On a small tracked robot, up to 2 N m must pass from a steel drive shaft into a nylon wheel, which also takes about 415 N when the robot lands off a stair. Measured outward from a shoulder on the shaft, a 6.95 mm hexagon, 7.7 mm over its corners, runs to 9.5 mm with an M4 hole in its end, and inward of the shoulder the shaft is round, 9.95 mm; the wheel's web, with a 19 mm hexagonal opening whose corners are rounded to 2.1 mm, lies from -1.5 to 10.5 mm, and a 23 mm cap screws on outside it. The fixed bearing housing ends at -4 mm, everything gets wet and muddy, and 100 pieces are needed a year.

Nylon swells in water and creeps, so a plain press fit would lose its grip. I give the hub a 19.1 mm hexagon, 0.1 over the wheel's, which still drives when the press has relaxed.

On the small shaft hexagon the torque gives 2000 / (6 x 1.1) = 303 N per flat, on 1.66 x 9.5 mm: 19 MPa. Aluminium 7075-T6 carries that easily and weighs little. Left bare, though, it would corrode in wet mud against the stainless shaft and could seize there, so I have the hub anodised, about 10 µm thick, and its bore greased before it is fitted. The M4 hole stays free of grease, as its screw is set with threadlocker. The hub is turned, its outer hexagon milled, and the 7 mm one broached right through, all before anodising. Half the coat's thickness stands out from the metal, which narrows the bore by 0.01 mm and widens the outer hexagon by as much.

A 10 mm pilot, 3 mm long, goes over the round part of the shaft. With the coat its play is 0.04 mm, as much as the hexagon's, so I don't count on it for the landing load. The hexagon's root bears that alone: 415 N at the track's middle, 7.5 mm outward of the shoulder, gives 3113 N mm. Taken as a 6.95 mm round with a 4 mm hole, the root has a section modulus of 29.3 mm³, so it sees 106 MPa, and the shaft's steel yields at 600.

The flange, 24 mm across and 1.5 thick, backs the wheel and stays 1 mm clear of the housing. The outer end is flush with the web and 1 mm beyond the shaft, so the cap clamps the hub against the shoulder and keeps the wheel on.

The model, in CadQuery:

```python
"""Drive hub. Its wheel is held between the flange and the hub cap.

Z points outward from the flange's inner face, which lies 3 mm inward of the shaft's shoulder.
Aluminium 7075-T6, anodised about 10 µm thick after machining; the sizes are those before it. The bore is greased at fitting.
"""

import math

import cadquery as cq

LEAD = 0.4  # chamfer of the bores and of the flange's edge
WEB = 12
WHEEL_HEX = 19
SHAFT_D = 10
HEX = 7
HUB_FLANGE_D, HUB_FLANGE, HUB_D, HUB_PRESS, HUB_PILOT = 24, 1.5, 20.8, 0.1, 3
HUB_L = HUB_FLANGE + WEB


def hexagon(across_flats):
    return cq.Workplane("XY").polygon(6, across_flats / math.cos(math.radians(30)))


HUB_HEX, HEX_DRILL = WHEEL_HEX + HUB_PRESS, HEX - 0.1

boss = (
    cq.Workplane("XY")
    .circle(HUB_D / 2)
    .extrude(HUB_L)
    .faces(">Z")
    .edges()
    .chamfer(1.2)
    .intersect(hexagon(HUB_HEX).extrude(HUB_L))
)

hub = (
    cq.Workplane("XY")
    .circle(HUB_FLANGE_D / 2)
    .extrude(HUB_FLANGE)
    .union(boss)
    .faces("<Z")
    .workplane()
    .cboreHole(HEX_DRILL, SHAFT_D, HUB_PILOT)
    .faces("<Z")
    .edges()
    .chamfer(LEAD)
    # the drilled bore's edge at the bottom of the pilot
    .edges("%CIRCLE")
    .edges(cq.selectors.RadiusNthSelector(0))
    .edges("<Z")
    .chamfer(LEAD)
    .cut(hexagon(HEX).extrude(HUB_L))
)

result = hub
```
